An oil-filled pump has a round window in its front, and the operator needs a mark that shows how high the oil should stand. This panel carries the mark and dresses the front.
1. It is glued into a flat recess 84 wide, 86 high and 0.8 mm deep, with corners cut at 45 degrees, 8.3 mm each way.
2. The window's boss, 36 mm across, rises through it. Its centre is 2 mm above the recess's centre.
3. The oil mark lies 14 mm above the recess's centre and must read from both sides of the window.
4. The mark must survive oily rags and a housing at up to 90 °C.
5. Nothing may stand proud of the recess.
6. 20,000 a year.

A mark that is wiped with oily rags should not be printed. The panel is soft aluminium sheet, painted black, and the line is engraved 0.2 mm deep through the paint, so it shows as bright metal.

Sheet of 0.5 mm leaves 0.3 mm under the line and lies 0.3 mm below the recess's edge. The outline is 83 x 85 mm, which gives 0.5 mm a side at the recess's mouth. The hole is 36.5 mm, 0.25 mm clear of the boss all round.

The line is 1 mm wide and 57 mm long overall. The hole interrupts it, so a stroke remains on each side of the window. One stroke of a compound die cuts outline and hole together, which keeps the two true to each other.

CAD program (FreeCAD, mm):

```python
"""Face panel. The origin is on the pump's shaft axis, 18.5 mm below the recess's centre; y is up, and the glued back lies on z = 0."""

import FreeCAD as App
import Part
from FreeCAD import Vector

PANEL_Y = 18.5
PANEL_W = 83
PANEL_H = 85
PANEL_CORNER = 8
PANEL_T = 0.5
FILL_Y, FILL_TO, FILL_W, FILL_DEPTH = 32.5, 28, 1, 0.2  # the oil level line
SIGHT_Y = 20.5
SIGHT_BOSS = 36


def mirrored(half):
    return [*half, *[(-x, y) for x, y in reversed(half)]]


def octagon():
    x, y, corner = PANEL_W / 2, PANEL_H / 2, PANEL_CORNER
    half = [(x - corner, -y), (x, corner - y), (x, y - corner), (x - corner, y)]
    points = [Vector(px, PANEL_Y + py, 0) for px, py in mirrored(half)]
    return Part.Face(Part.makePolygon([*points, points[0]]))


def notch(x, y, width, z, depth):
    r = width / 2
    low = z - depth
    a, b = Vector(-x, y - r, low), Vector(x, y - r, low)
    c, d = Vector(x, y + r, low), Vector(-x, y + r, low)
    slot = Part.Wire([
        Part.LineSegment(a, b).toShape(),
        Part.Arc(b, Vector(x + r, y, low), c).toShape(),
        Part.LineSegment(c, d).toShape(),
        Part.Arc(d, Vector(-x - r, y, low), a).toShape(),
    ])
    return Part.Face(slot).extrude(Vector(0, 0, 2 * depth))


panel = octagon().extrude(Vector(0, 0, PANEL_T))
corners = [e for e in panel.Edges if e.BoundBox.ZLength > PANEL_T / 2]
panel = panel.makeFillet(2, corners)

sight = Part.makeCylinder((SIGHT_BOSS + 0.5) / 2, PANEL_T + 2, Vector(0, SIGHT_Y, -1))
panel = panel.cut(sight)
panel = panel.cut(notch(FILL_TO, FILL_Y, FILL_W, PANEL_T, FILL_DEPTH))

result = panel.removeSplitter()
Part.show(result)
```
